In a robot joint's holding brake, a steel wheel turns with the 30 mm motor shaft but must slip on it at 2.2 N m, and this piece is what the wheel sits on and slips against. From the rear bearing's inner ring, it first passes a 36 mm hole in a fixed plate that ends at 2 mm; the wheel, 35.2 mm in the bore and 1.5 mm thick, lies from 4 to 5.5 mm between two 0.5 mm friction linings, 35.5 × 52 mm; a pressing ring lies from 6 mm, with a 35.1 mm bore and two flats 33.1 mm apart, and must turn with the shaft under 126 N of spring force; a shaft nut bears at 8 mm. The shaft runs at up to 3,000 rpm, and 3,000 pieces are needed a year.

The wheel is steel and rubs on this piece whenever it slips, so phosphor bronze is the safe partner. All but the flats is round, and it is turned from bar.

Its full 8 mm length is clamped between bearing and nut, which makes it turn with the shaft and fixes the height of the friction stack. The foot is 34.1 mm across and clears the plate's hole by about 1 mm. Above the plate a disc, 52 mm across and 1 mm thick, backs the whole lower lining and stays 0.5 mm off the plate.

The wheel runs on a 34.9 mm journal with 0.15 mm of play all round. Two flats, 32.9 mm apart, drive the pressing ring. They start at 5.7 mm, just above the wheel, so the wheel always has a full round under it. Half the slip torque passes the flats: 1.1 N m, or about 95 N at their edges.

CAD program (build123d, mm):

```python
"""Large brake collar. Its foot stands on the rear bearing's inner ring at z = 21; the brief counts heights from there."""

import math
from types import SimpleNamespace
from build123d import *

SLIP = 0.04  # play between bore and shaft, all round
LEAD = 0.5  # gap between the disc and the fixed plate
SEAM_PIN = (3, 8)
LIP_LAP = 1.5


def seam(d, screw, count, lead, length, turns=False):
    """Where two modules meet: a sleeve over a pilot, and a ring of radial screws under a rubber band. At a joint the band's lip lies beyond the screws."""
    heads = {4: 9.2, 3: 7}[screw]
    band_w = heads + LIP_LAP
    band_t, sleeve_t, screw_l = {4: (2.5, 4, 12), 3: (2, 3, 8)}[screw]
    return SimpleNamespace(d=d, screw=screw, screw_l=screw_l, count=count, lead=lead, band_w=band_w, sleeve_t=sleeve_t, turns=turns,
                           r=d / 2, floor_r=d / 2 - band_t, bore_r=d / 2 - band_t - sleeve_t,
                           screw_z=lead + (heads if turns else band_w) / 2, length=length)


PLATE_T = 7
PLATE_SPIGOT = 2
STATOR_WALL = 3  # the sleeve round a stator
DIAMOND_HEAD = 1
WAVE_H = 1
BOARD_T = 1.6
BOARD_PILLAR = 15
ANCHOR_R = 5
WHEEL_LIFT, WHEEL_T = 2, 1.5  # brake wheel
LINING_T = 0.5
FRICTION_T = 0.8
SHIM_T = 0.2
JOURNAL_FLAT = 1
HUB_T = 5.5
GAP_SHIM_T = 1
SEAL_LEAD = 20


class Joint:
    """Sizes of one joint size. z runs from the output toward the cap; the side port crosses at z = 0 and points along +x."""

    def __init__(j, name):
        def pick(large, small):
            return large if name == "Large" else small

        j.name = name
        j.r = pick(59, 43)
        j.face = pick(80, 59)  # to the next link
        j.crown = pick(75, 60)
        j.rim = pick((2, 62), (7, 46))  # the trim's lower edge, opposite the port and over it
        j.skirt = pick((18, 65), (17, 49))  # its upper edge
        j.crown_round = pick(6, 5)
        j.bank_r, j.bank_h, j.badge_r = pick(((41.5, 45), 2, 38.5), ((28.5, 31.5), 1.5, 26.5))  # the crown's dish, and the disc that stands in it
        j.pillar_r = pick(50, 35)
        j.pillar_angles = pick((45, 135, 225, 315), (60, 180, 300))
        # At the loosest fit the seam holds 270 or 75 N m by friction: more than the brake lets through.
        j.seam = seam(2 * j.r, pick(4, 3), pick(16, 12), pick(5, 3), pick(15.5, 12.5), turns=True)
        j.mouth = j.seam.lead + j.seam.band_w - LIP_LAP - j.face
        j.labyrinth_z = j.seam.length + 0.8 - j.face

        # Walls and output flange
        j.wall = pick(4, 3)
        j.inner_r = j.r - j.wall
        j.cap_t = pick(2.4, 2)
        j.flange_z, j.dish_z, j.output_z = pick((-76, -70, -65), (-57, -52, -48))
        j.dish_r = pick(31, 22)
        j.pilot_r, j.pilot_h = pick((16, 10), (11, 8))
        j.output_screw, j.output_circle, j.output_pin = pick(((6, 16), 24, (5, 12)), ((4, 10), 17, SEAM_PIN))
        j.pin_head_d, j.pin_head_h = j.output_pin[0] + DIAMOND_HEAD, j.dish_z + j.output_pin[1] - j.output_z
        j.tube_seal = pick((25, 38, 7), (17, 28, 5))
        j.tube_r = j.tube_seal[0] / 2
        j.stem_r, j.tube_bore_r, j.tube_thread = pick((11, 8.5, 20), (7.5, 6, 14))
        j.flange_ring, j.gear_ring = pick(((35, 1.5), (75, 1.5)), ((25, 1), (55, 1.5)))  # O-rings that shut the grease in: bore, cord

        # Strain wave gear with its crossed roller bearing
        j.gear_size = pick("25, high torque", "17")
        j.gear_r, j.gear_z = pick((53.5, -25), (39, -18))
        j.spline_t, j.lug_t = pick((10, 6), (7, 3))
        j.spline_pilot_r, j.spline_pilot_h = pick((35, 3), (25, 2.5))
        j.cup_r = pick(31, 21.3)
        j.race_r, j.race_w, j.race_outer_r = pick((34, 15, 43), (24, 11, 31.5))
        j.output_seal = (2 * j.race_r, 2 * j.race_r + 8, 3)
        j.gear_screw, j.gear_circle = pick(((4, 25), 48), ((3, 16), 35.5))
        j.wave_screw, j.wave_circle = pick(((3, 10), 14.5), ((2.5, 8), 10.25))
        j.tube_seal_top = j.gear_z - j.spline_t - j.wave_screw[0] - 0.5
        j.track_top = j.tube_seal_top - (j.tube_r - j.stem_r) / math.tan(math.radians(SEAL_LEAD))

        # Motor, shaft and bearings
        j.bulkhead_t = pick(9, 6)
        j.front_bearing = pick((35, 47, 7), (25, 32, 4))
        j.rear_bearing = pick((30, 42, 7), (20, 32, 7))
        j.shaft_seal = pick((35, 42, 4), (25, 32, 4))
        j.seal_z = j.gear_z + j.spline_pilot_h
        j.spring_z = j.seal_z + j.shaft_seal[2] + pick(1.5, 1)
        j.front_z = j.spring_z + WAVE_H
        j.hub_z = j.front_z + j.front_bearing[2]
        j.shaft_z, j.shaft_bore_r = pick((-29, 11.5), (-21, 8))
        j.shoulder_r, j.rotor_bore_r, j.rotor_r = pick((20, 18.5, 31), (14, 12, 21.5))
        j.stator_r, j.stack_z, j.stack_h, j.coil_h = pick((42.5, -7.5, 17.5, 3.5), (30, -4.5, 10, 2))
        j.coil_r, j.slots, j.poles = pick((32.5, 24, 20), (23, 18, 16))
        j.hub_r = pick(27, 18.5)
        j.sleeve_r = j.stator_r + STATOR_WALL
        j.deck = pick(23, 17)  # top of the rear plate
        j.sleeve_z = j.deck - PLATE_T
        j.rear_z = j.sleeve_z - PLATE_SPIGOT
        # The rear bearing is held both ways and takes the wave generator's thrust; the front one floats on a light spring.
        j.clip_d, j.clip_t = pick((44.5, 1.75), (33.7, 1.2))  # groove to DIN 472
        j.preload_spring, j.preload_n = pick(((41, 46.5, 0.45), 40), ((28, 31.5, 0.25), 14))
        j.plate_r, j.plate_flat, j.board_flat = j.inner_r - 1, pick(45, 34), pick(44, 31.5)
        j.plate_screw, j.plate_circle, j.boss_r = pick(((4, 16), 46.5, 4.5), ((3, 16), 34.5, 4))
        j.lead_r, j.lead_angle = pick((38.5, 200), (28.5, 225))

        # Brake, encoders and board
        j.pin_r, j.pin_angle = pick((37, 90), (28, 105))
        j.spokes, j.spoke_root = pick((6, 12), (4, 11))  # at full speed the pin rises past the wheel's edge between two spokes
        # The wheel lies between two linings and slips at 2.2 or 0.7 N m: twice the heaviest load, and two thirds of what the gear bears for a moment.
        j.journal_r, j.friction_r = pick((17.45, 26), (12.45, 17.5))
        j.clutch_spring, j.clutch_n, j.shim = pick(((36, 45, 0.5), 126, (35, 45)), ((25.5, 32.5, 0.3), 60, (25, 35)))
        j.motor_code = pick((21, 26), (16, 20))
        j.output_code, j.carrier_flats = pick(((13.5, 17), 23), ((10.5, 14), 17))
        j.wheel_z = j.deck + WHEEL_LIFT
        j.friction_z = j.wheel_z + WHEEL_T + LINING_T
        j.flats_z = j.friction_z - 0.3
        j.nut_z = j.friction_z + (FRICTION_T + WAVE_H + SHIM_T)
        j.code_z = j.nut_z + HUB_T
        j.shaft_top = j.code_z - 1.5
        j.board_z = j.deck + BOARD_PILLAR
        j.board_top = j.board_z + BOARD_T
        j.carrier_z, j.carrier_top = j.shaft_top + 0.5, j.board_z - 0.5
        j.stem_top = j.shaft_top + 1
        j.thread_z = j.stem_top + GAP_SHIM_T
        j.gap_shim = (j.tube_thread, j.tube_thread + 2, GAP_SHIM_T)
        j.tube_top, j.board_hole_r = j.board_z + 0.3, j.tube_thread / 2 + 1  # the tube ends inside the board's hole, with 1.3 to spare along its axis
        j.anchor_l = j.board_hole_r + 4 - ANCHOR_R
        j.anchor_legs = [(j.anchor_l - 1.2, y) for y in (1.6, -1.6)]
        j.tie_h = pick(9, 3.7)
        j.cap_pillar = pick(25, 20)
        j.pad_z = j.board_top + j.cap_pillar

        # The air gaps are 62 across and 17.5 long, or 43 and 10: the motors' torques ask under 16 kPa there, which a shut housing can cool.
        # At 80 % efficiency the motors give 128 and 36 N m without end; the large gear, a high-torque type, bears 140.
        j.motor_nm, j.rated_nm, j.peak_nm, j.speed = pick((1.6, 125, 157, 180), (0.45, 36, 54, 225))
        j.grams = pick(dict(stator=455, rotor=195, inner=300, outer=570, spline=440, cup=70, wave=170),
                       dict(stator=130, rotor=68, inner=110, outer=220, spline=170, cup=30, wave=65))


LARGE = Joint("Large")


def half_section(*corners):
    """A sketch through corners (r, z). A third number chamfers its corner, or rounds it if it is negative."""
    with BuildSketch() as sketch:
        Polygon(*[c[:2] for c in corners], align=None)
        for r, z, size in (c for c in corners if len(c) == 3):
            corner = sketch.vertices().sort_by_distance((r, z, 0))[0]
            if size > 0:
                chamfer(corner, size)
            else:
                fillet(corner, -size)
    return Plane.XZ * sketch.sketch


def revolved(*corners, on=Plane.XY, mode=Mode.ADD):
    revolve(on * half_section(*corners), Axis(on.origin, on.z_dir), mode=mode)


def flats(half, z):
    """Two flats, from z upward."""
    with Locations((half + 5, 0, z), (-half - 5, 0, z)):
        Box(10, 40, 10, align=(Align.CENTER, Align.CENTER, Align.MIN), mode=Mode.SUBTRACT)


j = LARGE

r, foot, face = (j.rear_bearing[0] + 2 * SLIP) / 2, j.rear_z + j.rear_bearing[2], j.wheel_z - LINING_T
with BuildPart() as part:
    revolved((r, foot, 0.3), (r + 2, foot), (r + 2, j.deck + LEAD), (j.friction_r, j.deck + LEAD), (j.friction_r, face),
             (j.journal_r, face), (j.journal_r, j.nut_z, 0.3), (r, j.nut_z))
    flats(j.journal_r - JOURNAL_FLAT, j.flats_z)

result = part.part
```
